Two proximity switches watch the end positions of a lifting table, and something must hold them beside its guide column. Heights are from the steel bed, distances from the column's axis. A collar on the column has a rim of 35 mm radius and 8 mm height. Its underside is at 15 mm with the table down, and its top at 103 mm with the table up. Hard stops act 3 mm beyond each end, and each switch must respond half-way there.

The switches are M8 × 1, 60 mm long, lie level, and detect the rim once it is within 2.5 mm of their axis height. Their faces stand 2 mm from the rim, which sways up to 1.2 mm. The bed has two M6 threads, 38 mm apart, 76 mm from the axis. There are no loads beyond vibration; 240 a year.

The heights follow from the collar. Going down, the rim's underside should trigger at 15 - 1.5 = 13.5 mm. The switch detects 2.5 mm from its axis, so that axis is at 11 mm. Going up, it is 103 + 1.5 + 2.5 = 107 mm.

An angle of 3 mm DC01 holds both: laser-cut, folded once and zinc-plated. It is 60 mm wide and 121 mm high, which leaves 14 mm above the upper switch. The upright's face is 52 mm from the column's axis. The switches then stick out 15 mm toward the rim, with room for a lock nut on that side.

The switch holes are threaded M8 × 1, so that turning a switch sets its 2 mm gap before the nut locks it. They are drilled after folding. The lower one is close to the bend, and the fold would pull it out of place. The foot is 36 mm deep, with two 6.6 mm holes over the bed's threads.

The model, in FreeCAD:

```python
"""Limit bracket.

The origin is on the bed, at the foot of the upright's face; the column's axis is at y = 52.
BED_Z, COLLAR_Z and LIMIT_Z are heights above the floor.
"""

import FreeCAD as App
import Part
from FreeCAD import Vector

STROKE = 80
OVERTRAVEL = 3
BED_Z = 357
COLUMN_X = 165
COLLAR_T = 20
COLLAR_RIM = (70, 8)
COLLAR_Z = BED_Z + OVERTRAVEL + STROKE
LIMIT_Y = -52
LIMIT_FIELD = 2.5
LIMIT_BEYOND = OVERTRAVEL / 2 + LIMIT_FIELD
LIMIT_Z = (COLLAR_Z + COLLAR_T - COLLAR_RIM[1] - STROKE - LIMIT_BEYOND, COLLAR_Z + COLLAR_T + LIMIT_BEYOND)
CLEAR = {3: 3.4, 4: 4.5, 5: 5.5, 6: 6.6, 8: 9, 10: 11, 12: 13.5}
FRONT = Vector(0, -1, 0)


def folded(points, t, r, width):
    """A sheet with one square bend, from the (y, z) corners of its outer face: foot end, bend, top."""
    (foot, _), (y, z), (_, top) = points
    corners = [(foot, z), (y, z), (y, top), (y - t, top), (y - t, z + t), (foot, z + t), (foot, z)]
    profile = Part.makePolygon([Vector(-width / 2, *c) for c in corners])
    sheet = Part.Face(profile).extrude(Vector(width, 0, 0))
    for corner, radius in ((Vector(0, y - t, z + t), r), (Vector(0, y, z), r + t)):
        bend = [e for e in sheet.Edges if e.CenterOfMass.isEqual(corner, 1e-4)]
        sheet = sheet.makeFillet(radius, bend)
    return sheet


LIMIT_SCREW_AT = [(COLUMN_X + dx, LIMIT_Y - 24) for dx in (-19, 19)]
LIMIT_T = 3
# Threads are plain, at their major diameter.
LIMIT_HOLES = [Part.makeCylinder(8 / 2, LIMIT_T + 2, Vector(0, 1, z - BED_Z), FRONT) for z in LIMIT_Z]

piece = folded([(-36, 0), (0, 0), (0, LIMIT_Z[1] - BED_Z + 14)], LIMIT_T, LIMIT_T, 60)
screw_holes = [
    Part.makeCylinder(CLEAR[6] / 2, LIMIT_T + 2, Vector(x - COLUMN_X, y - LIMIT_Y, -1))
    for x, y in LIMIT_SCREW_AT
]

result = piece.cut(screw_holes + LIMIT_HOLES)
Part.show(result)
```
